The lid of a drive base has an opening of 190 x 110 mm, which must be shut against spray and hose water. Datum is its middle, on the lid's top.

Below it stand two upright motors. Their round ends, 48 mm across, are 11 mm under the datum, centred at (49, 12) and (−49, −12). To take a motor off its gearbox, a mechanic lifts it by 20 mm, with the lid in place. So whatever shuts the opening has to let the motor's end come 9 mm through and then close again by itself.

A frame stands on the lid: its beams leave 215 mm free across the short side of the opening, and the deck is 45 mm above. The air is warm and wet, and chain oil gets about inside. One per robot, 40 a year.

A screwed cover would have to come off under the deck, where 45 mm is little room for a hand. A sheet of rubber, glued on, stays shut and gives way.

The tightest place is between a motor's end and the opening's long edge, 19 mm apart. When the end rises 9 mm, the rubber there stretches from 19 to 21 mm, about a tenth, which it takes without harm. At 1.5 mm thick it yields to the push of a hand and doesn't sag far over 110 mm.

The sheet is 220 x 140 mm, so it laps 15 mm over the lid all round for the glue, and fits between the beams with 37 mm to spare on each side. Its corners have a 15 mm radius, because a sharp one would be the first to peel.

NBR is chosen for the chain oil. It is cut by laser from sheet and needs no tool.

CAD program (build123d, mm):

```python
"""Lid membrane. Shuts the lid's opening, and gives way to a lifted motor."""

from build123d import *

RIGHT = (1, 0, 0)
AWAY = (0, 1, 0)
UP = (0, 0, 1)
MOTOR_OPENING, MEMBRANE_T = (190, 110), 1.5


def outline(corners, plane=Plane.XY):
    """A sketch through corners (u, v) or (u, v, fillet radius)."""
    with BuildSketch(plane) as sketch:
        Polygon(*[c[:2] for c in corners], align=None)
        for u, v, radius in (c for c in corners if len(c) > 2 and c[2]):
            fillet(sketch.vertices().sort_by_distance((u, v, 0))[0], radius)
    return sketch.sketch


def oblong(u0, u1, v0, v1, radius=0):
    return [(u0, v0, radius), (u1, v0, radius), (u1, v1, radius), (u0, v1, radius)]


def prism(axis, start, end, corners, mode=Mode.ADD):
    """Extrudes an outline along x (corners in y, z), y (in x, z) or z (in x, y)."""
    plane, way = {"x": (Plane.YZ.offset(start), RIGHT), "y": (Plane.XZ.offset(-start), AWAY), "z": (Plane.XY.offset(start), UP)}[axis]
    extrude(outline(corners, plane), end - start, dir=way, mode=mode)


u, v = [size / 2 + 15 for size in MOTOR_OPENING]
with BuildPart() as membrane:
    prism("z", 0, MEMBRANE_T, oblong(-u, u, -v, v, 15))

result = membrane.part
```
